- Links a servo motor's shaft to the friction disc of its holding brake. The disc must slide freely along it, with little turning play.
- Datum: the shaft's 18 mm shoulder, which the hub rests on.
- Shaft seat 15.025 mm across. A key 5 mm wide and 14 long, with round ends, stands to 9.5 mm from the axis. A retaining ring sits 16 mm from the shoulder.
- Disc: square hole, 24 mm across flats with 4 mm corner radii, between 10.9 and 15 mm from the shoulder.
- On the shaft, the hub must pass a 34 mm hole.
- Torque 8 N m, both ways, mostly at standstill.
- Dry, near 100 °C, with some lining dust.
- 8,000 a year.

A square bar with a keyed bore has one section from end to end, which suits pressing and sintering. At this volume that avoids milling flats and broaching a keyway; only the bore is reamed.

The hub is 23.92 mm across flats. The 0.08 mm of play lets the disc slide and costs about 0.04 / 8 rad, or 0.3°, each way. Over its rounded corners the hub measures 30.5 mm, so it passes the 34 mm hole.

The keyway points at a corner. That leaves at least 3.3 mm of metal round it; toward a flat it would be 2.2 mm, in a part that is pressed onto its shaft.

The bore is 15 mm, for 0.025 mm of interference, so the hub doesn't rattle on its key. The key alone could carry the torque: about 960 N on 2.4 × 9 mm is 44 MPa. A length of 16 mm fills the seat up to the retaining ring.

The part in OpenSCAD (millimetres):

```openscad
// Brake hub.

$fn = 96;

DIAGONALS = [45, 135, 225, 315];
HUB_AF = 24;
HUB_CORNER = 4;
HUB_PLAY = 0.08;
BRAKE_HUB_L = 16;
BRAKE_SHAFT_D = 15;
BRAKE_KEY = [5, 5, 14];
HUB_KEYWAY_TOP = 9.8;

module rounded_square(size, r) {
    offset(r = r)
        square(size - 2 * r, center = true);
}

module hub() {
    linear_extrude(height = BRAKE_HUB_L)
        difference() {
            rotate(DIAGONALS[0])
                rounded_square(HUB_AF - HUB_PLAY, HUB_CORNER);
            circle(d = BRAKE_SHAFT_D);
            translate([0, -BRAKE_KEY[0] / 2])
                square([HUB_KEYWAY_TOP, BRAKE_KEY[0]]);
        }
}

hub();
```
